A folding ramp's hinge bar needs a closure at each end that hides the sawn metal and stops the ramp's halves from sliding off lengthwise. Put the datum on the closure's inner face, midway between the two hinge axes at y = ±15, z = 0, with the bar towards -x. The bar begins at x = -0.5 and has a 9 mm bore on each axis; the top of its web is at z = 2.2, with two 4.1 mm holes for 4 mm rivets at x = -9 and -25. Under the web, a keel 10 mm wide runs to the bar's end and reaches down to z = -8. Around the bar, each half has a socket with a 12.8 mm bore that sweeps 8.9 mm about its axis. Each half's lip runs on past the closure, 9 mm from that axis. Each half weighs 5 kg; if the folded ramp falls 10 cm onto one end, 1.4 to 2 kN arrives on one side. Hands touch this part, rain and frost reach it, and 10,000 a year are needed.

Touched by hands and needed 10,000 times a year, this suits an injection moulding. PA6 with 30% glass gives it strength, and the dark blue is moulded in.

The plate is 6 mm thick, with a 16 mm lobe on each axis. Its neck is 13 mm high and reaches down to z = -8, so that it hides the keel's sawn end too; a neck of 8 mm would leave the lowest 5 mm bare. A lobe is wider than the 12.8 mm bore, so it blocks the socket's end. A cross-shaped peg reaches 17.5 mm into each bore and braces its lobe against the push of a half. The cross keeps the peg's ribs at 4 mm, two thirds of the plate's wall, which limits sink marks on its face.

A tongue 11 mm wide lies on the web between the sockets, which leave 12.2 mm, and takes both rivets in 4.3 mm holes. The holes run along the mould's pull. The parting line passes through the lobes' centres, with 1 degree of draft either way.

The 10 cm drop sets the plate's thickness. With an 8 mm neck and a 4.5 mm plate, a lobe would hold about 1 kN by estimate; the drop brings 0.4 to 1 kN more and could break it. Strength in bending grows with the height and with the square of the thickness, so a lobe holds about 1 × 13/8 × (6/4.5)² = 2.9 kN. In the mould, 6 mm cools about (6/4.5)² = 1.8 times as long as 4.5 mm, and needs long packing against voids.

The two rivets share up to 2 kN; 1 kN each is about all that 4 mm aluminium ones hold in shear, so they are stainless steel, which holds over 2 kN each. They pull harder on the plastic as they are set, so the first caps are to be checked for cracks. The pegs and the tongue gain nothing from the thicker plate, so the drop is still to be tested.

The part in OpenSCAD (millimetres):

```openscad
// End cap. Origin on the plate's inner face, midway between the hinge axes; tongue and pegs point to -x.

$fn = 96;

EDGE_R = 0.5;
HINGE_Y = 15;
BEADS = [[-HINGE_Y, 0], [HINGE_Y, 0]];
BEAD_D = 12;
BEAD_BORE = 9;
SPINE_T = 2.2;
CAP_T = 6;
CAP_LOBE_D = 16;
CAP_NECK_H = 13;  // the neck reaches down to hide the keel's end
CAP_NECK_TOP = 5;
CAP_TONGUE_L = 31;
CAP_TONGUE_W = 11;
CAP_TONGUE_T = 4.4;
PEG_D = BEAD_BORE - 0.4;  // cross pegs in the beads brace the lobes
PEG_L = 18;
PEG_RIB = 4;
PEG_LEAD_IN = 2;
CAP_HOLES_X = [-9, -25];  // from the plate's inner face; for stainless steel rivets
CAP_HOLE = 4.3;
DRAFT = 1;  // on the moulding
SOFT_R = 1;

eps = 0.01;
ARC_STEPS = 24;

module cross() {
    cube([2 * CAP_TONGUE_L, BEAD_D, PEG_RIB], center = true);
    cube([2 * CAP_TONGUE_L, PEG_RIB, BEAD_D], center = true);
}

module pegs() {
    for (b = BEADS)
        translate([0, b[0], b[1]])
            intersection() {
                rotate([0, -90, 0])
                    rotate_extrude()
                        polygon([
                            [0, -CAP_T / 2],
                            [PEG_D / 2, -CAP_T / 2],
                            [PEG_D / 2, PEG_L - PEG_LEAD_IN],
                            [PEG_D / 2 - PEG_LEAD_IN, PEG_L],
                            [0, PEG_L]
                        ]);
                cross();
            }
}

module plate() {
    translate([-eps, 0, 0])
        rotate([90, 0, 90])
            linear_extrude(CAP_T + 2 * eps)
                // only the neck's top corners: its underside runs smoothly into the lobes
                offset(r = -SOFT_R) offset(delta = SOFT_R) {
                    for (b = BEADS)
                        translate(b) circle(d = CAP_LOBE_D);
                    translate([-HINGE_Y, CAP_NECK_TOP - CAP_NECK_H])
                        square([2 * HINGE_Y, CAP_NECK_H]);
                }
}

// draft both ways from the parting line
module drafted() {
    inset = CAP_LOBE_D * tan(DRAFT);
    rotate([90, 0, 0])
        linear_extrude(2 * (HINGE_Y + CAP_LOBE_D), center = true)
            polygon([
                [0, 0],
                [inset, -CAP_LOBE_D],
                [CAP_T - inset, -CAP_LOBE_D],
                [CAP_T, 0],
                [CAP_T - inset, CAP_LOBE_D],
                [inset, CAP_LOBE_D]
            ]);
}

tongue_x = CAP_T - SPINE_T * tan(DRAFT) - (CAP_TONGUE_L + CAP_T) / 2;

// section from x = 0 out to a drafted wall with a rounded top edge
module tongue_section(w) {
    arc_x = w - (CAP_TONGUE_T - SOFT_R) * tan(DRAFT) - SOFT_R / cos(DRAFT);
    arc_y = CAP_TONGUE_T - SOFT_R;
    polygon([
        [0, 0],
        [w, 0],
        for (i = [0 : ARC_STEPS])
            let (a = DRAFT + i * (90 - DRAFT) / ARC_STEPS)
                [arc_x + SOFT_R * cos(a), arc_y + SOFT_R * sin(a)],
        [0, CAP_TONGUE_T]
    ]);
}

module tongue() {
    half_l = (CAP_TONGUE_L + CAP_T) / 2;
    corner_r = CAP_TONGUE_W / 2 - EDGE_R;
    translate([tongue_x, 0, SPINE_T])
        intersection() {
            // sides and round tip, running on past the plate
            hull()
                for (x = [corner_r - half_l, half_l], y = [-EDGE_R, EDGE_R])
                    translate([x, y, 0])
                        rotate_extrude() tongue_section(corner_r);
            // square end, flush with the plate's outer face
            translate([-half_l - 1, 0, 0])
                rotate([90, 0, 0])
                    linear_extrude(2 * CAP_TONGUE_W, center = true)
                        tongue_section(2 * half_l + 1);
        }
}

module holes() {
    for (x = CAP_HOLES_X)
        translate([x, 0, 0])
            cylinder(d = CAP_HOLE, h = CAP_LOBE_D);
}

difference() {
    union() {
        intersection() {
            plate();
            drafted();
        }
        tongue();
        pegs();
    }
    holes();
}
```
